A drone's camera hangs from a small motor drive that stands on a 3 mm laminate plate and pokes through it. This part holds the drive square from below. Heights are measured down from the plate's underside.

- The drive's shoulder, 32 mm across, rests on the plate's top. It has four M2 threads, 4.3 mm deep, on a 27.2 mm circle, and the plate has 2.4 mm holes to match.
- The drive's nose, 22.0 mm across, passes a loose 22.2 mm hole and ends at 10 mm.
- From 11 mm down a flange 21.5 mm across turns, and from 15 mm down a wider column turns with it.
- About 2.2 kg hangs on the drive, and landings reach 2 g.
- The laminate must not be crushed, and the drive must come off for repair.
- 100 a year.

The weight, about 43 N at 2 g, already rests on the drive's shoulder above the plate. What is missing is a close fit for the nose and a hard face for the screws. A turned aluminium ring gives both.

Its bore is 22.05 mm, which holds the nose far closer than the plate's own hole, over a length of 9.5 mm. That height stays 1.5 mm above the turning parts. The outside is 40 mm, so the plate is clamped between the drive's shoulder and a broad flat ring, and no screw head bears on laminate.

Four 2.4 mm holes, drilled in a jig, take M2 x 16 screws from below. Through 9.5 mm of ring and 3 mm of plate they reach 3.5 mm into the drive's threads. Their heads, 3.8 mm across and 2 mm high, end at 11.5 mm: beside the turning flange with 0.95 mm to spare, and 3.5 mm above the column. A 0.4 mm chamfer at the bore's upper edge leads the nose in.

The part in CadQuery (millimetres):

```python
"""Pan mount. z runs up, and the plate's underside is z = 15."""

import cadquery as cq

CLEAR = {2: 2.4, 2.5: 2.9, 3: 3.4, 4: 4.5}  # clearance holes
LEAD_IN = 0.4
THICK = 3
NOSE_D, HOLDER_Z, HOLDER_PCD = 22, (5.5, 18), 27.2
NOSE_SEAT_D = NOSE_D + 0.05
PAN_MOUNT_D = 40


def half_section(points):
    """The outline (radius, z) of a round piece, to be revolved about z."""
    return cq.Workplane("XZ").polyline(points).close()


r, low, high = PAN_MOUNT_D / 2, HOLDER_Z[0], HOLDER_Z[1] - THICK
mount = (
    half_section([(NOSE_SEAT_D / 2, low), (r - 1, low), (r, low + 1), (r, high), (NOSE_SEAT_D / 2 + LEAD_IN, high), (NOSE_SEAT_D / 2, high - LEAD_IN)])
    .revolve(360, (0, 0, 0), (0, 1, 0))
    .faces(">Z")
    .workplane(origin=(0, 0, high))
    .polarArray(HOLDER_PCD / 2, 45, 360, 4)
    .hole(CLEAR[2])
)

result = mount
```
